This plate hangs a servo motor under the end of a linear axis and keeps its belt tight; 600 a year. Heights are from the body's underside. On the body's end a steel disc, 51.95 across and centred on the ball screw at 31 high, stands out 5.5 mm. M4 threads lie 30 out at 16 and 46 high, and 47.5 out at 5.5; M3 threads 55 out at 46 and 55. The motor weighs 1.3 kg and has a 50 mm pilot and four M4 screws on a 70 circle. They enter from its side and pull against a tapped steel plate, 64 square and 4 thick. The belt needs 100 mm between shafts, with 4 mm of adjustment each way, and pulls 160 N at peak. A socket bracket needs M4 at 27 out, 13 and 27 below the underside; an earth lug needs M4 at 2 out, 26 below, and bare metal under it on the motor's side, since it bonds the motor's case to the plate. A belt cover, 117 wide inside and 182 high, closes over the edges.

Belt tracking depends on the two shafts being parallel, so one flat plate lines up both. I mill all bores and slots from the belt side in one set-up, in 6061-T6, 10 thick, and powder coat it with the seats and the spot under the earth lug masked.

A 52 mm bore fits over the steel disc, which centres the plate on the screw itself. Below it, a slot 50.2 wide guides the motor's pilot straight up and down, and four 4.5 mm slots let its screws follow. The tapped plate lies in a pocket 4 deep that is too narrow for it to turn, so the motor is tightened from its own side with the belt on. 6 mm of plate stay under it.

Six M4 heads sink 4.5 mm, out of the belt's way. The plate is 116.4 wide, 0.3 mm inside the cover on each side, and the cover's M4 threads are in its edges, starting 7 mm deep so that the screws can stretch.

CAD program (FreeCAD, mm):

```python
"""Motor plate. x = 0 lies on the body's end and on the motor's flange."""

from math import sqrt

import FreeCAD as App
import Part
from FreeCAD import Vector

BED = 113  # the underside, above the belt cover's lowest edge
BODY_W = 120
PORT_Y = 55
PORT_Z = (46, 55)
PORT_CLEAR = 3.8
SCREW_Z = 31
BUFFER_Y = 30
BUFFER_Z = 46
BLOCK_HOLES = [(s * BUFFER_Y, z) for z in (BUFFER_Z, 2 * SCREW_Z - BUFFER_Z) for s in (-1, 1)]
BASE_END_HOLES = [(s * 47.5, 5.5) for s in (-1, 1)]
PORT_HOLES = [(s * PORT_Y, z) for z in PORT_Z for s in (-1, 1)]
RETAINER_D = 52
LEAD_IN = 0.5
HOUSING_H = 182
PLATE_T = 10
PLATE_CHAMFER = 1
HOUSING_Z = HOUSING_H / 2 - BED
SHEET_T = 1.5
PLATE_W = BODY_W - 2 * SHEET_T - 0.6
HOUSING_SCREW_Z = (HOUSING_Z - 50, HOUSING_Z + 50)
PLATE_SINK, TAKE_UP = 4.5, 4
TENSION_W = 64
TENSION_T = 4
TENSION_CORNER = 7
TENSION_PLAY = 0.6
CENTRES = 100
MOTOR_Z = SCREW_Z - CENTRES
MOTOR_PILOT_D = 50
MOTOR_PCD = 70
MOTOR_SLOT_W = MOTOR_PILOT_D + 0.2
BRACKET_Z = -20
BRACKET_HOLES = [(27, BRACKET_Z + s * 7) for s in (-1, 1)]
EARTH_HOLE = (2, -26)
PITCH = {3: 0.5, 4: 0.7, 5: 0.8, 6: 1}
CLEAR = {3: 3.4, 4: 4.5, 5: 5.5, 6: 6.6}
COUNTERBORE = {4: 8, 5: 9.5, 6: 10.5}
SUNK_THREAD = {3: (8, 16), 4: (7, 16)}  # from, to: the cover screws stretch over a free length, and so keep their preload


def corners(a, b, about=(0, 0)):
    """The four corners of a rectangle that reaches a and b to each side."""
    return [(about[0] + i * a, about[1] + j * b) for i, j in ((-1, -1), (1, -1), (1, 1), (-1, 1))]


def on_circle(pcd, z=0):
    """Four holes at 45 degrees on a pitch circle."""
    return corners(pcd / sqrt(8), pcd / sqrt(8), (0, z))


def block(w, h, t, z):
    """A block on the plate's front, t deep, centred across the body and on z."""
    return Part.makeBox(t, w, h, Vector(-PLATE_T, -w / 2, z - h / 2))


def edges_along_x(shape):
    return [e for e in shape.Edges if e.BoundBox.XLength > 1]


def slot(y, z, travel, width):
    """An upright slot through the plate; travel is between the centres of its ends."""
    r, low, high = width / 2, z - travel / 2, z + travel / 2
    a, b, c, d = [Vector(-PLATE_T, *p) for p in ((y - r, low), (y + r, low), (y + r, high), (y - r, high))]
    outline = Part.Wire([
        Part.Arc(a, Vector(-PLATE_T, y, low - r), b).toShape(),
        Part.LineSegment(b, c).toShape(),
        Part.Arc(c, Vector(-PLATE_T, y, high + r), d).toShape(),
        Part.LineSegment(d, a).toShape(),
    ])
    return Part.Face(outline).extrude(Vector(PLATE_T, 0, 0))


def holes(part, points, into, d, depth):
    return part.cut([Part.makeCylinder(d / 2, depth, p, into) for p in points])


def front_holes(part, places, d, depth):
    """Holes from the plate's front; the places are across the body and up."""
    return holes(part, [Vector(-PLATE_T, y, z) for y, z in places], Vector(1, 0, 0), d, depth)


def pointed_holes(part, points, into, d, depth):
    part = holes(part, points, into, d, depth)
    return part.cut([Part.makeCone(d / 2, 0, 0.3 * d, p + into * depth, into) for p in points])


def blind_threads(part, points, into, size, depth):
    part = holes(part, points, into, size, depth)
    return holes(part, points, into, size - PITCH[size], depth + 3 * PITCH[size])


def sunk_threads(part, points, into, size):
    """Blind threads that begin at the bottom of a clearance hole."""
    start, end = SUNK_THREAD[size]
    part = blind_threads(part, points, into, size, end)
    return pointed_holes(part, points, into, CLEAR[size], start)


def seat(part, point, into, d, depth):
    """A bore with a lead-in."""
    part = holes(part, [point], into, d, depth)
    return part.cut(Part.makeCone(d / 2 + LEAD_IN, d / 2, LEAD_IN, point, into))


plate = block(PLATE_W, HOUSING_H, PLATE_T, HOUSING_Z)
plate = plate.makeChamfer(PLATE_CHAMFER, edges_along_x(plate))
plate = plate.cut(slot(0, MOTOR_Z, 2 * TAKE_UP, MOTOR_SLOT_W))  # the motor's pilot slides here
plate = plate.cut([slot(y, z, 2 * TAKE_UP, CLEAR[4]) for y, z in on_circle(MOTOR_PCD, MOTOR_Z)])

pocket = block(TENSION_W + TENSION_PLAY, TENSION_W + TENSION_PLAY + 2 * TAKE_UP, TENSION_T, MOTOR_Z)
plate = plate.cut(pocket.makeFillet(TENSION_CORNER, edges_along_x(pocket)))

plate = seat(plate, Vector(0, 0, SCREW_Z), Vector(-1, 0, 0), RETAINER_D, PLATE_T)
plate = front_holes(plate, BLOCK_HOLES + BASE_END_HOLES, CLEAR[4], PLATE_T)
plate = front_holes(plate, BLOCK_HOLES + BASE_END_HOLES, COUNTERBORE[4], PLATE_SINK)
plate = front_holes(plate, PORT_HOLES, PORT_CLEAR, PLATE_T)
plate = front_holes(plate, [*BRACKET_HOLES, EARTH_HOLE], 4, PLATE_T)
for way in (-1, 1):
    points = [Vector(-PLATE_T / 2, way * PLATE_W / 2, z) for z in HOUSING_SCREW_Z]
    plate = sunk_threads(plate, points, Vector(0, -way, 0), 4)

result = plate
Part.show(result)
```
